Every one of 50,000 servo motors a year must carry its ratings and codes where a fitter can read them with the motor bolted in place. The place for them is a painted flat on the housing's side, 41.5 mm long from the flange face and 17.3 mm wide at its narrowest; the end of a 1 mm locating pin lies flush in it, 30.5 mm from the flange face and 2.3 mm off the middle line, and should not stay in view. The housing gets hot in use, is wiped with oily cloths and sees splashes.

The print needs all the area that it can get, so the label nearly fills the flat: 36 × 15.8 mm. That leaves 0.75 mm to each long edge at the narrowest place, enough to stick it on by hand without running over the edge. With its middle 20.5 mm from the flange face it ends at 38.5 mm, and so covers the pin.

Self-adhesive polyester film stands the warmth, oil and water. It is 0.1 mm thick, and lies flat over the pin's end. Corners of 1 mm radius give a cloth no sharp tip to lift. A plain outline like this is cut from the roll on a steel-rule die.

The model, in FreeCAD:

```python
"""Rating label."""

import math

import FreeCAD as App
import Part
from FreeCAD import Vector

FILM = 0.1
PLATE = (36, 15.8)
CORNER = 1


def rounded_plate(length, width, radius):
    """A rectangular face centred on the origin, with rounded corners."""
    x, y = length / 2, width / 2
    mid = radius * (1 - math.sqrt(0.5))
    edges = [
        Part.LineSegment(Vector(x, -y + radius, 0), Vector(x, y - radius, 0)),
        Part.Arc(Vector(x, y - radius, 0), Vector(x - mid, y - mid, 0), Vector(x - radius, y, 0)),
        Part.LineSegment(Vector(x - radius, y, 0), Vector(-x + radius, y, 0)),
        Part.Arc(Vector(-x + radius, y, 0), Vector(-x + mid, y - mid, 0), Vector(-x, y - radius, 0)),
        Part.LineSegment(Vector(-x, y - radius, 0), Vector(-x, -y + radius, 0)),
        Part.Arc(Vector(-x, -y + radius, 0), Vector(-x + mid, -y + mid, 0), Vector(-x + radius, -y, 0)),
        Part.LineSegment(Vector(-x + radius, -y, 0), Vector(x - radius, -y, 0)),
        Part.Arc(Vector(x - radius, -y, 0), Vector(x - mid, -y + mid, 0), Vector(x, -y + radius, 0)),
    ]
    return Part.Face(Part.Wire([e.toShape() for e in edges]))


label = rounded_plate(PLATE[0], PLATE[1], CORNER).extrude(Vector(0, 0, FILM))

result = label
Part.show(result)
```
